For flight, a sliding collar locks the folding arm of a spray drone, and is screwed up by hand with about 5 N m. Along the arm from the frame's face, the fixed half of the hinge has an M50 x 2 thread up to 15 mm, its pitch diameter cut 0.2 mm under for the anodising of both threads; both halves are 47.9 mm thick up to a shoulder on the arm at 53 mm, and beyond it the arm is 44 mm, with a greased O-ring of 1.5 mm cord at 57.5 mm. Two opposite spring tips on the arm, 2.4 mm wide, press outward from 62.3 mm onward to a radius of about 23.5 mm and must stop the collar from unscrewing until they are pinched; to fold the arm, the collar slides 64 mm outward. The arm lifts with 225 N at 537 mm, in dust and spray, and 8,000 collars are needed a year.

This is a nut and a sleeve in one. Its thread pulls on the fixed half, an inner lip pulls on the arm's shoulder, and the 48 mm bore between them lines both halves up with 0.1 mm of play.

At 56 mm outside, the thinnest section that carries bending is the thread's relief, 2.75 mm thick. If it carried the arm's 117 N m alone, it would see 20 MPa.

It is turned from 7075-T6 tube and knurled for the hand. Hard anodising, thread included, keeps it from galling on the aluminium stub. To fold the arm, the thread's crests must slide over the 47.9 mm halves, but a standard M50 x 2 lets them stand as tight as 47.84 mm, which would jam. So they are bored to between 48.0 and 48.2 mm, measured after anodising. The flanks are cut to the standard size before anodising, as the fixed half's thread leaves room for both coats. The program draws the thread as a plain 50 mm bore, with the crests' size in a comment. The lip's bore is 44.6 mm, so it slides along the arm, and a 20 degree lead-in keeps it from cutting the O-ring.

Eighteen ratchet teeth, 2 mm deep, are milled into the nose. The number is even, so both tips drop in together, and each click is 2 / 18 = 0.11 mm of travel. The ramped flank lets the collar tighten; the steep one bars unscrewing.

The part in CadQuery (millimetres):

```python
"""Lock collar."""

import math
import cadquery as cq


def tan(degrees):
    return math.tan(math.radians(degrees))


PIN_AT = 37
LOCK_THREAD = 50
LOCK_PITCH = 2
RELIEF_W = 4
LOCK_BORE = LOCK_THREAD - LOCK_PITCH
HEAD_L = 16
SHOULDER_EDGE = 0.3
COLLAR_D, COLLAR_FROM, COLLAR_STEP, COLLAR_NOSE_D, COLLAR_END = 56, 0.5, 57, 50, 64
COLLAR_LIP_D = 44.6
COLLAR_THREAD_L = 18
LIP_LEAD = 0.4
LEAD_ANGLE = 20
TEETH, TOOTH_L, TOOTH_ROOT, TOOTH_RAMP, TOOTH_R = 18, 2, 23.5, 30, 1  # a ratchet inside the collar's nose
CATCH_PLAY = 0.1
CATCH_TIP_W = 2.4
LEAD_IN = 0.5


def turned(profile):
    """A solid of revolution from (diameter, place along the axis)."""
    points = [(at, d / 2) for d, at in profile]
    return cq.Workplane("XZ").polyline(points).close().revolve(360, (0, 0, 0), (1, 0, 0))


SHOULDER_AT = PIN_AT + HEAD_L
COLLAR_PROFILE = [(COLLAR_D - 2 * LEAD_IN, COLLAR_FROM), (COLLAR_D, COLLAR_FROM + LEAD_IN), (COLLAR_D, COLLAR_STEP - 1), (COLLAR_D - 2, COLLAR_STEP),
                  (COLLAR_NOSE_D, COLLAR_STEP), (COLLAR_NOSE_D, COLLAR_END - LEAD_IN), (COLLAR_NOSE_D - 2 * LEAD_IN, COLLAR_END)]
RELIEF_END, RELIEF_BORE = COLLAR_FROM + COLLAR_THREAD_L + RELIEF_W, LOCK_THREAD + LEAD_IN
COLLAR_LIP = [(COLLAR_LIP_D, SHOULDER_AT + LIP_LEAD / tan(LEAD_ANGLE)), (COLLAR_LIP_D + 2 * LIP_LEAD, SHOULDER_AT), (LOCK_BORE, SHOULDER_AT)]
TOOTH_FLANK, TOOTH_RISE = CATCH_TIP_W / 2 + CATCH_PLAY, 5
TOOTH_GAP = [(TOOTH_FLANK, TOOTH_ROOT - TOOTH_RISE), (TOOTH_FLANK, TOOTH_ROOT), (-TOOTH_FLANK, TOOTH_ROOT),
             (-TOOTH_FLANK - TOOTH_RISE / tan(TOOTH_RAMP), TOOTH_ROOT - TOOTH_RISE)]

# The M50 x 2 thread is drawn as a plain bore of its outer diameter. Its crests are bored to 48.0 to 48.2,
# measured after anodising, to slide over the hinge's 47.9 halves; its flanks are cut to standard before anodising
thread_end = COLLAR_FROM + COLLAR_THREAD_L
part = turned([*COLLAR_PROFILE, (COLLAR_LIP_D + 2 * SHOULDER_EDGE, COLLAR_END), (COLLAR_LIP_D, COLLAR_END - SHOULDER_EDGE), *COLLAR_LIP,
               (LOCK_BORE, RELIEF_END + (RELIEF_BORE - LOCK_BORE) / 2 / tan(LEAD_ANGLE)), (RELIEF_BORE, RELIEF_END), (RELIEF_BORE, thread_end),
               (LOCK_THREAD, thread_end), (LOCK_THREAD, COLLAR_FROM + LEAD_IN), (LOCK_THREAD + 2 * LEAD_IN, COLLAR_FROM)])

gap_sketch = cq.Sketch().polygon([*TOOTH_GAP, TOOTH_GAP[0]]).vertices(">Y").fillet(TOOTH_R).reset()
gap = cq.Workplane("YZ", origin=(COLLAR_END, 0, 0)).placeSketch(gap_sketch).extrude(-TOOTH_L)
for i in range(TEETH):
    part = part.cut(gap.rotate((0, 0, 0), (1, 0, 0), i * 360 / TEETH))

result = part
```
